A spraying drone stands on four round legs of 25 mm tube, each splayed sideways by 16.5 degrees. Provide the joint between a leg and the flat underside of the deck, which is backed by a rail 25 mm wide. Two M5 screws come down square through rail and deck, 21 mm in front of and behind the point where the leg's axis meets the deck, and reach 10 mm below it. When the full aircraft lands at 2 g, a front leg carries 450 N upward, with its foot 175 mm outboard, so the joint sees up to 79 N m. Legs get bent and must be replaceable with hand tools. It is washed daily; 2,400 are needed a year.

Along the leg the shape is constant, an eye with an ear on each side, so I extrude it in 6061, saw one end square and the other at 16.5 degrees. The saw cut makes the splay, and one piece serves all four corners.

The eye is 33 mm outside and 25.2 inside, a 3.9 mm wall, and 46 mm long on its axis. A 4.5 mm cross hole, 30 mm down, takes a bolt through the leg, so the socket, once off the deck, can be drawn from a bent leg.

The M5 threads are 12 mm deep and square to the deck, so they lean in the ear: over their depth they drift 12 x sin 16.5 = 3.4 mm sideways. That is why the ears are 14 mm wide. If the joint tips about the rail's edge, 12.5 mm from the screws, each takes 79 / 0.0125 / 2 = 3.2 kN, or about 220 MPa in an M5.

The model, in CadQuery:

```python
"""Leg socket. An extruded eye with two ears, mitred to the splay of the leg, which runs down -Z."""

import math

import cadquery as cq

CLEAR = {3: 3.4, 4: 4.5, 5: 5.5, 6: 6.6}       # clearance holes
LEG_SPLAY = 16.5
LEG_SOCKET_D, LEG_SOCKET_L, LEG_BORE, LEG_PITCH, LEG_EAR_W = 33, 46, 25.2, 42, 14
LEG_BOLT = 30


def leg_socket_blank(length):
    foot = cq.Workplane("XY", origin=(0, 0, -LEG_SOCKET_L))
    ears = foot.rect(LEG_EAR_W, LEG_PITCH + 12).extrude(length).edges("|Z").fillet(3)
    bore = foot.circle(LEG_BORE / 2).extrude(length)
    return foot.circle(LEG_SOCKET_D / 2).extrude(length).union(ears).cut(bore)


splay = math.radians(LEG_SPLAY)
SOCKET_SEAT = cq.Plane(
    origin=(0, 0, 0),
    xDir=(math.cos(splay), 0, -math.sin(splay)),
    normal=(math.sin(splay), 0, math.cos(splay)),
)  # the deck's underside, in a leg's frame

above_seat = cq.Workplane(SOCKET_SEAT).rect(100, 100).extrude(50)
ear_holes = (
    cq.Workplane(SOCKET_SEAT)
    .pushPoints([(0, s * LEG_PITCH / 2) for s in (-1, 1)])
    .circle(2.5)
    .extrude(-12)
)
bolt_hole = (
    cq.Workplane("YZ", origin=(0, 0, -LEG_BOLT))
    .circle(CLEAR[4] / 2)
    .extrude(LEG_SOCKET_D, both=True)
)

result = (
    leg_socket_blank(LEG_SOCKET_L + 10)
    .cut(above_seat)
    .cut(ear_holes)
    .cut(bolt_hole)
)
```
